Design the root segment of a prosthetic little finger, between a knuckle in the palm and a middle joint 34.5 mm further on. Its root turns through 90° in a palm recess 15.4 mm wide, between rounded fins that reach 14 mm ahead of the knuckle axis on the thumb side and 7 mm on the other. At straight, a ledge 8 mm wide, its face 2.7 mm ahead of the axis and 5 to 9.5 mm from it toward the back of the hand, must stop it. Both rubber hinges have 2.5 mm webs and bulbs standing out toward the back: at the knuckle 12 mm wide, with a 5.5 mm bulb 9 mm from the axis; at the other end 10 mm wide, with a 5 mm bulb at 5.8 mm. They are replaced from the ring finger's side. A 1.2 mm cord passes 3.5 mm over the axes. A 25 N knock on the fingertip, 68.6 mm from the knuckle, comes backward. 40 a year.

The knock sets the root: 25 x 68.6 = 1,715 N mm, reacted on the ledge about 9 mm from the axis, pulls the knuckle hinge with 190 N. Its bulb bears on 3 x 12 mm, at 5.3 MPa. I print the segment in PETG on its closed flank, so that this pull runs along the layers.

The root narrows to a tongue 14.6 mm wide, with 0.4 mm of play a side in the recess. Beside it the flanks are hollowed for the fins, to a radius of 15 mm on the thumb side and 11 mm on the other. The heel is square and flat where it meets the ledge.

Both keyholes open toward the ring finger, each behind a 0.4 mm catch, so hinges slide in dry. On the palm side the ends are bevelled by 42° and 47° for closing. The 3 mm cord bore curves up round a 2 mm lip at each end.

The model, in FreeCAD:

```python
"""Little proximal."""

import math
import FreeCAD as App
import Part
from FreeCAD import Vector


class Hinge:
    def __init__(self, reach, web, bulb, width, gap, mouth):
        self.reach = reach  # axis to bulb
        self.web = web  # thickness
        self.bulb = bulb  # diameter
        self.width = width
        self.gap = gap  # axis to the joint's faces
        self.mouth = mouth  # flared depth


CORD_BORE = 3
LIP_RADIUS, LIP_OVER = 2, 15  # the bend is cut so many degrees past the face
LIP_BEND = LIP_RADIUS + CORD_BORE / 2
KNUCKLE_HINGE = Hinge(9, 2.5, 5.5, 12, 2.7, 1.5)
FINGER_HINGE = Hinge(5.8, 2.5, 5, 10, 0.7, 1.9)
HINGE_ROOT = 0.6  # the radius in which a web runs into its bulb
SEAT_PLAY = 0.1  # a side, round hinges
MOUTH_FLARE = 32  # a seat's mouth, in which the web bends
CATCH_HIGH, CATCH_LAND, CATCH_RAMP, CATCH_ARC = 0.4, 0.4, 0.8, 150  # a bead in the keyhole's opening: the bulb squeezes past it and then can't walk out
RISE, LENGTH, BEND, GIRTH, SHOULDERS, SIDE = 6, 34.5, 24, 0.9, (15, 11), 1
PROXIMAL_FORM = [(0, 9.2, 10.8, 11), (0.2, 9.3, 10.9, 12.2), (0.38, 9.3, 10.2, 11.8), (0.45, 9.2, 9.8, 10.2), (0.75, 9.2, 10, 10.6), (1.05, 9, 9.2, 10.2)]
PROXIMAL_FACES = (0, 42), (-10, 47)
FINGER_CORD = 3.5
TONGUE_WIDTH, SHOULDER_HIGH = 14.6, 3
EDGE_ROUND = 0.7
FAR = 40  # how far cutting tools reach past a piece

ORIGIN, Y_AXIS = Vector(0, 0, 0), Vector(0, 1, 0)


def tan(degrees):
    return math.tan(math.radians(degrees))


def polygon(points):
    """A face in the XZ plane with these corners."""
    corners = [Vector(x, 0, z) for x, z in points]
    return Part.Face(Part.makePolygon(corners + corners[:1]))


def flow(points, at):
    """A point of the cubic B-spline that starts and ends in the first and last of these control points, which lie at 0, 1, 2 ..."""
    points = [Vector(*p) for p in points]
    points = [points[0] * 2 - points[1], *points, points[-1] * 2 - points[-2]]
    k = min(int(at), len(points) - 4)
    t = at - k
    weights = ((1 - t) ** 3, 4 - 6 * t * t + 3 * t ** 3, 4 - 6 * (1 - t) ** 2 + 3 * (1 - t) ** 3, t ** 3)
    return sum((p * (w / 6) for p, w in zip(points[k:], weights)), Vector())


def sculpt(rings, steps=3):
    """A loft through smooth closed sections that flow from ring to ring."""
    sections = []
    for k in range(steps * (len(rings) - 1) + 1):
        poles = [flow(column, k / steps) for column in zip(*rings)]
        curve = Part.BSplineCurve()
        curve.buildFromPolesMultsKnots(poles, [1] * (len(poles) + 1), [float(i) for i in range(len(poles) + 1)], True, 3)
        sections.append(Part.Wire([curve.toShape()]))
    return Part.makeLoft(sections, True, False, False, 8)


def flesh(form, length, girth):
    """The outer body of a segment: full ovals along its axis."""
    oval = [(1.02, -0.51), (1.02, 0.51), (0.51, 1.02), (-0.51, 1.02), (-1.02, 0.51), (-1.02, -0.51), (-0.51, -1.02), (0.51, -1.02)]
    return sculpt([[(share * length, u * half * girth, (pad - back + v * (pad + back)) * girth / 2) for u, v in oval] for share, half, back, pad in form])


def joint_gap(face, gap, way):
    """What a joint takes from the piece that lies ahead of it (way 1) or behind it (way -1)."""
    lean, bevel = face
    corners = [(gap + tan(lean) * FAR / 2, -FAR / 2), (gap, 0), (gap + tan(bevel) * FAR / 2, FAR / 2), (-FAR, FAR / 2), (-FAR, -FAR / 2)]
    profile = polygon([(way * x, z) for x, z in corners])
    profile.translate(Vector(0, -FAR / 2, 0))
    return profile.extrude(Vector(0, FAR, 0))


def hinge_mouth(hinge):
    """The flared mouths in which a web bends."""
    throat, deep = hinge.web / 2 + SEAT_PLAY, hinge.gap + hinge.mouth
    wide = throat + deep * tan(MOUTH_FLARE)
    return polygon([(deep, -throat), (deep, throat), (0, wide), (-deep, throat), (-deep, -throat), (0, -wide)])


def bulb_end(hinge, play=0):
    """Half of a hinge, from its axis to its bulb; with play, its seat."""
    top, radius, root = hinge.web / 2 + play, hinge.bulb / 2 + play, HINGE_ROOT - play
    centre = Vector(hinge.reach, 0, top - radius)
    # centre of the root's radius, which touches the web's underside and the bulb
    bend = Vector(hinge.reach - math.sqrt((radius + root) ** 2 - (radius - 2 * top - root) ** 2), 0, -top - root)
    up = Vector(0, 0, 1)
    inward = (centre - bend).normalize()
    web_end = bend + up * root
    bulb_start = bend + inward * root
    middle = bend + (inward + up).normalize() * root
    crown = Vector(hinge.reach, 0, top)
    edges = Part.makePolygon([web_end, Vector(0, 0, -top), Vector(0, 0, top), crown]).Edges
    edges.append(Part.Arc(crown, Vector(hinge.reach, 0, top - 2 * radius), bulb_start).toShape())
    edges.append(Part.Arc(bulb_start, middle, web_end).toShape())
    return Part.Face(Part.Wire(edges))


def keyhole(hinge, side):
    """The seat of a hinge, about its axis: closed on one flank, and open over a catch on the other."""
    half = hinge.width / 2 + SEAT_PLAY
    seat, neck = hinge.bulb / 2 + 2 * SEAT_PLAY, hinge.bulb / 2 - CATCH_HIGH
    bead = [(seat, half), (seat, half + CATCH_LAND + CATCH_RAMP), (neck, half + CATCH_LAND), (neck, half)]

    through = Vector(0, side * (half + FAR / 2), 0)
    end = bulb_end(hinge, SEAT_PLAY).extrude(through)
    mouth = hinge_mouth(hinge).extrude(through)
    room = mouth.fuse([end, end.mirror(ORIGIN, Vector(1, 0, 0))]).removeSplitter()
    room.translate(Vector(0, -side * half, 0))

    corners = [Vector(r, side * y, 0) for r, y in bead]
    catch = Part.Face(Part.makePolygon(corners + corners[:1])).revolve(ORIGIN, Y_AXIS, CATCH_ARC)
    catch.rotate(ORIGIN, Y_AXIS, 90 - CATCH_ARC / 2)
    for x in (-hinge.reach, hinge.reach):
        room = room.cut(catch.translated(Vector(x, 0, (hinge.web - hinge.bulb) / 2)))
    return room


def lip(hinge, bevel, high, way):
    """The centre of the lip over a bore at this height, on the bevel of the piece ahead of a joint (way 1) or behind it (way -1)."""
    return Vector(way * (hinge.gap + (high + LIP_BEND) * tan(bevel)), 0, high + LIP_BEND)


def lip_bend(hinge, bevel, high, way):
    """A bore's middle line round its lip, in the direction of the fingertip."""
    turns = (bevel + LIP_OVER, bevel / 2, 0)[::way]
    centre = lip(hinge, bevel, high, way)
    points = [centre + App.Rotation(Y_AXIS, way * turn).multVec(Vector(0, 0, -LIP_BEND)) for turn in turns]
    return Part.Arc(*points).toShape()


def bore(*edges):
    """A cord's way along these edges."""
    first = edges[0]
    start, along = first.valueAt(first.FirstParameter), first.tangentAt(first.FirstParameter)
    profile = Part.Wire([Part.makeCircle(CORD_BORE / 2, start, along)])
    return Part.Wire(list(edges)).makePipeShell([profile], True, False)


def joint_rims(piece):
    """The edges in which the joint faces meet the flesh and the cord's bore."""
    flat = [face for face in piece.Faces if isinstance(face.Surface, Part.Plane)]
    return [edge for face in flat for edge in face.Edges if not isinstance(edge.Curve, (Part.Line, Part.LineSegment))]


def segment(form, length, girth, faces, hinges, seats, bends, cord, shoulders=()):
    """A segment between two joints."""
    tip = Vector(length, 0, 0)
    near = lip_bend(hinges[0], faces[0][1], cord, 1)
    far = lip_bend(hinges[1], faces[1][1], cord, -1).translated(tip)
    straight = Part.makeLine(near.valueAt(near.LastParameter), far.valueAt(far.FirstParameter))

    piece = flesh(form, length, girth)
    piece = piece.cut(joint_gap(faces[0], hinges[0].gap, 1))
    piece = piece.cut(joint_gap(faces[1], hinges[1].gap, -1).translated(tip))
    piece = piece.cut(bore(near, straight, far))
    piece = piece.makeFillet(EDGE_ROUND, joint_rims(piece))
    for flank, radius in zip((1, -1), shoulders):  # hollows that clear the palm's fins
        piece = piece.cut(Part.makeCylinder(radius, FAR, Vector(0, flank * TONGUE_WIDTH / 2, SHOULDER_HIGH), Vector(0, flank, 0)))
    piece = piece.cut(seats[0].rotated(ORIGIN, Y_AXIS, bends[0] / 2))
    piece = piece.cut(seats[1].rotated(ORIGIN, Y_AXIS, -bends[1] / 2).translated(tip))
    return piece


hinges = KNUCKLE_HINGE, FINGER_HINGE

result = segment(PROXIMAL_FORM, LENGTH, GIRTH, PROXIMAL_FACES, hinges, [keyhole(h, SIDE) for h in hinges], (RISE, BEND), FINGER_CORD, SHOULDERS)
Part.show(result)
```
